The middle body of a 130-frame servo motor holds the stator, carries its heat out and spaces the two end shields 95 mm apart. Stations count from the front face, y is up.
- Stator pack: 120.2 +0.07/-0.04 across, 60 long, front end at 14; fitted hot, tight at 100 C under 28.65 Nm.
- Clocking pin for the pack: 4 mm, from above, x = 12, station 71.
- Shield spigots: 118.96 in front, 119.96 behind, each 4.5 long with an O-ring.
- Four M5 tie screws at (37, 58.5) and its quarter turns; a 6 mm pin at each end at (37, -58.5).
- Heads of the mounting screws, 13 mm across, lie on the diagonals at radius 72.5.
- On top: lead opening 20 x 13 at station 82.2, M4 earth screw at 51, terminal box 39 wide on four M3 screws at ±14.7 about station 71, earthed through two bare rails along its sides that bear on the housing.
- Outside within 130 square. 12,000 a year.

A constant section with long holes in it calls for an extrusion, in 6063-T6 for heat flow. The section is a cross: lands 87 wide reach the full 130, and the corners fall back to a 131 circle, which clears the screw heads by 0.5. Eight ports of 6.2 come out of the die, so tie screws and pins need no drilling.

The bore is extruded at 118 and turned to 120 H7 (+0.035/0), which leaves 5 mm of wall at the middle of each side. In front it steps to 119, and that step is the stator's stop. At the tightest fit, 0.27 mm, the thin wall sees about 0.27/120 x 70,000 = 158 MPa, below the alloy's yield. Heating to 150 C opens the bore 0.36 mm, enough to drop the pack in. At the loosest fit, 120.16 in 120.035, the grip is 0.125 mm cold. At 100 C aluminium outgrows steel by 0.0000114 x 80 x 120 = 0.11 mm, so about 0.015 is left: some 0.7 MPa under a 5 mm wall, which at a friction of 0.15 holds about 140 Nm against the 28.65.

Each side has grooves 2 wide. The top leaves out the inner pair, which would run under the terminal box's edge. Lead opening, earth, pin and screw holes are all cut from the top in one setting. Paint is kept off the earth screw's seat and off the two strips under the box's rails, 18 to 19.5 from the middle and from station 42 to 90.5.

The model, in CadQuery:

```python
"""Housing. Its front face lies on z = 0 and y is up; names that end in _AT count from the motor's mounting face, FLANGE_T in front of it."""

import math
import cadquery as cq

FRAME = 130
HALF = FRAME / 2
FLANGE_T = 12
HOUSING_L = 95
LAND = 87
LAND_R = 3
RELIEF_D = 131  # 0.5 clear of the heads of the M8 mounting screws
RELIEF_R = 2
GROOVES = (17.5, 22.5, 27.5)  # from the middle of a side; the pedestal takes the place of the top's inner pair
GROOVE_W = 2
GROOVE_DEPTH = 1.4
PORT = (37, 58.5)  # screw ports, one in each corner of a land
PORT_D = 6.2
BORE = 120
FRONT_BORE = 119  # its step is the stator's shoulder
WINDOW = (20, 13, 4)  # way for the leads: width, length, corner radius
WINDOW_AT = 94.2
EARTH_AT = 63  # its seat is masked in painting
STATOR_PIN = (4, 8)  # runs in the stack's groove, and clocks it as it drops into the hot housing
STATOR_PIN_X = 12
STATOR_PIN_AT = 83
DOWEL_TIGHT = 0.02  # reamed holes for dowels
STOCK = 0.5  # on faces that are machined
EDGE_BREAK = 0.3  # round the outside of both faced ends
STACK_AT = 26
POWER_AT = 83
SHELL_HOLES = 29.4
PEDESTAL_SCREW = (3, 32)  # 5.7 in the housing, which is tapped through; set with thread sealant


def polar(radius, angle):
    return radius * math.cos(math.radians(angle)), radius * math.sin(math.radians(angle))


def turned_by(point, angle):
    c, s = polar(1, angle)
    return (point[0] * c - point[1] * s, point[0] * s + point[1] * c)


BODY_SCREWS = [turned_by(PORT, a) for a in range(0, 360, 90)]
SPARE_PORTS = [(-x, y) for x, y in BODY_SCREWS]
SHELL_SCREWS = [(x * SHELL_HOLES / 2, y * SHELL_HOLES / 2) for x, y in ((-1, -1), (1, -1), (1, 1), (-1, 1))]


def bore_cut(contour):
    """What a boring tool takes away along a contour."""
    points = [(0, contour[0][1]), *contour, (0, contour[-1][1])]
    return cq.Workplane("XZ").polyline(points).close().revolve(360, (0, 0, 0), (0, 1, 0))


def long_edges_at(body, radius):
    """The edges along z at a distance from the axis."""
    return body.edges("|Z").filter(lambda e: abs(math.hypot(e.Center().x, e.Center().y) - radius) < 0.01)


def cross_body():
    """The body: four lands, with the corners relieved for the mounting bolts."""
    body = (
        cq.Workplane()
        .circle(RELIEF_D / 2)
        .extrude(HOUSING_L)
        .union(cq.Workplane().rect(FRAME, LAND).extrude(HOUSING_L))
        .union(cq.Workplane().rect(LAND, FRAME).extrude(HOUSING_L))
        .intersect(cq.Workplane().rect(FRAME, FRAME).extrude(HOUSING_L))
    )
    body = long_edges_at(body, math.hypot(HALF, LAND / 2)).fillet(LAND_R)
    return long_edges_at(body, RELIEF_D / 2).fillet(RELIEF_R)


STATOR_SHOULDER = STACK_AT - FLANGE_T
HOUSING_CONTOUR = [(BORE / 2 + 0.7, HOUSING_L + 1), (BORE / 2, HOUSING_L - 1), (BORE / 2, STATOR_SHOULDER), (FRONT_BORE / 2, STATOR_SHOULDER), (FRONT_BORE / 2, -0.3)]
HOUSING_MOUTH = [(FRONT_BORE / 2 + 0.7, -1), (FRONT_BORE / 2 - 0.35, 2)]
PEDESTAL_SCREWS = [(x, POWER_AT + y - FLANGE_T) for x, y in SHELL_SCREWS]
STATOR_PIN_HOLE = (-STATOR_PIN_X, STATOR_PIN_AT - FLANGE_T)


def housing_extrusion():
    """The extrusion as it leaves the die."""
    body = cross_body()
    for side in range(0, 360, 90):
        offsets = GROOVES[1:] if side == 90 else GROOVES
        body = body.cut(
            cq.Workplane()
            .transformed(rotate=(0, 0, side))
            .pushPoints([(HALF, way * offset) for offset in offsets for way in (-1, 1)])
            .slot2D(2 * GROOVE_DEPTH, GROOVE_W)
            .extrude(HOUSING_L)
        )
    body = body.cut(cq.Workplane().circle(FRONT_BORE / 2 - STOCK).extrude(HOUSING_L))
    return body.cut(cq.Workplane().pushPoints(BODY_SCREWS + SPARE_PORTS).circle(PORT_D / 2).extrude(HOUSING_L))


housing = housing_extrusion()
for contour in (HOUSING_CONTOUR, HOUSING_MOUTH):
    housing = housing.cut(bore_cut(contour))

top = cq.Plane(origin=(0, HALF, 0), xDir=(-1, 0, 0), normal=(0, 1, 0))
window = cq.Sketch().rect(*WINDOW[:2]).vertices().fillet(WINDOW[2])
housing = housing.cut(cq.Workplane(top).center(0, WINDOW_AT - FLANGE_T).placeSketch(window).extrude(-10))
for points, diameter in (
    ([(0, EARTH_AT - FLANGE_T)], 4),
    ([STATOR_PIN_HOLE], STATOR_PIN[0] - DOWEL_TIGHT),
    (PEDESTAL_SCREWS, PEDESTAL_SCREW[0]),
):
    housing = housing.cut(cq.Workplane(top).pushPoints(points).circle(diameter / 2).extrude(-10))

for end in ("<Z", ">Z"):
    rim = housing.faces(end).val().outerWire()
    housing = housing.newObject(rim.Edges()).chamfer(EDGE_BREAK)

result = housing
```
